A bought rubber tyre, 56 × 20 mm, needs a centre that joins it to the axle of a classroom robot. Measure from the wheel's middle plane, outward positive.

The tyre's two beads are 14 mm over their outer faces and 17.2 mm inside when slack. They must not creep or come off. On the outer side a removable ring, 2 mm thick with a 6 mm bore, seats at +7 mm. Three M2 × 6 countersunk screws on a 6.3 mm radius hold it.

The axle is 2.97 mm in diameter and ends at +8.7 mm. It has a flat, 2.5 mm across to the far side and 6 mm long, centred at −13.5 mm. The gearbox face is at −19 mm.

The wheel carries 75 N when someone leans on the robot, and 0.19 N m when it is held. Teachers should be able to take it off with one key. 600 a year.

I turn the hub from 6061 aluminium, which takes small threads well and needs no mould, and anodise it.

The barrel is 18 mm in diameter and 14 mm long, so the beads are stretched by 0.8 / 17.2 = 4.7 % and grip it. When the wheel is held, 0.19 N m pulls round the barrel with 0.19 / 0.009 = 21 N, too much to trust to the stretch of two thin beads. As drawn, the barrel is smooth and misses the need that they don't creep; it must get a straight knurl. A fixed flange, 24 mm across, stops the inner bead, and its bevelled rim eases the rubber outward. The outer side is left open, so the tyre slides on before the ring is fitted.

A 5.95 mm pilot centres the ring, and three M2 threads, 5 mm deep, take its screws.

Towards the gearbox an 11 mm boss reaches to −18 mm, 1 mm short of the gearbox face. It gives the M3 set screw about 4 mm of thread, and puts it at −13.5 mm, over the flat and clear of the tyre, where a key can reach it. The 3 mm bore runs right through, so the axle supports the hub on both sides of the tyre's middle.

The part in CadQuery (millimetres):

```python
"""Hub."""

import math
import cadquery as cq

HUB_D = 24
HUB_W = 18
BARREL_D, BARREL_W = 18, 14  # to be knurled for the beads; drawn smooth here
FLANGE_BEVEL = 1.2
HUB_BOSS_D, HUB_BOSS_L = 11, 9
HUB_BORE = 3
PILOT_D, PILOT_PLAY = 6, 0.05
HUB_CHAMFER = 0.3
SET_SCREW_Z = -13.5
CAP_SCREWS = 3
CAP_SCREW_R = 6.3
CAP_THREAD_L, CAP_DRILL_L = 5, 6.5


def flange_rim(way):
    """The rim of a hub flange as (radius, z), from the bead's seat round to the outer face."""
    return [
        (HUB_D / 2 - FLANGE_BEVEL, way * BARREL_W / 2),
        (HUB_D / 2, way * (BARREL_W / 2 + FLANGE_BEVEL)),
        (HUB_D / 2, way * (HUB_W / 2 - HUB_CHAMFER)),
        (HUB_D / 2 - HUB_CHAMFER, way * HUB_W / 2),
    ]


HUB_END = -HUB_W / 2 - HUB_BOSS_L
PILOT_R = (PILOT_D - PILOT_PLAY) / 2
HUB_PROFILE = [
    (PILOT_R - HUB_CHAMFER, HUB_W / 2),
    (PILOT_R, HUB_W / 2 - HUB_CHAMFER),
    (PILOT_R, BARREL_W / 2),
    (BARREL_D / 2 - HUB_CHAMFER, BARREL_W / 2),
    (BARREL_D / 2, BARREL_W / 2 - HUB_CHAMFER),
    (BARREL_D / 2, -BARREL_W / 2),
    *flange_rim(-1),
    (HUB_BOSS_D / 2, -HUB_W / 2),
    (HUB_BOSS_D / 2, HUB_END + HUB_CHAMFER),
    (HUB_BOSS_D / 2 - HUB_CHAMFER, HUB_END),
]
CAP_SCREW_PLACES = [(CAP_SCREW_R * math.cos(a), CAP_SCREW_R * math.sin(a)) for a in (2 * math.pi * k / CAP_SCREWS for k in range(CAP_SCREWS))]

bore = HUB_BORE / 2
hub = (
    cq.Workplane("XZ")
    .polyline([*HUB_PROFILE, (bore + HUB_CHAMFER, HUB_END), (bore, HUB_END + HUB_CHAMFER), (bore, HUB_W / 2)])
    .close()
    .revolve(360, (0, 0), (0, 1))
)
cap_screws = cq.Workplane("XY", origin=(0, 0, BARREL_W / 2)).pushPoints(CAP_SCREW_PLACES)  # M2
hub = hub.cut(cap_screws.circle(1).extrude(-CAP_THREAD_L, combine=False))
hub = hub.cut(cap_screws.circle(0.8).extrude(-CAP_DRILL_L, combine=False))
set_screw = cq.Workplane("YZ").center(0, SET_SCREW_Z).circle(1.5).extrude(HUB_BOSS_D)  # M3 for the set screw
hub = hub.cut(set_screw)

result = hub
```
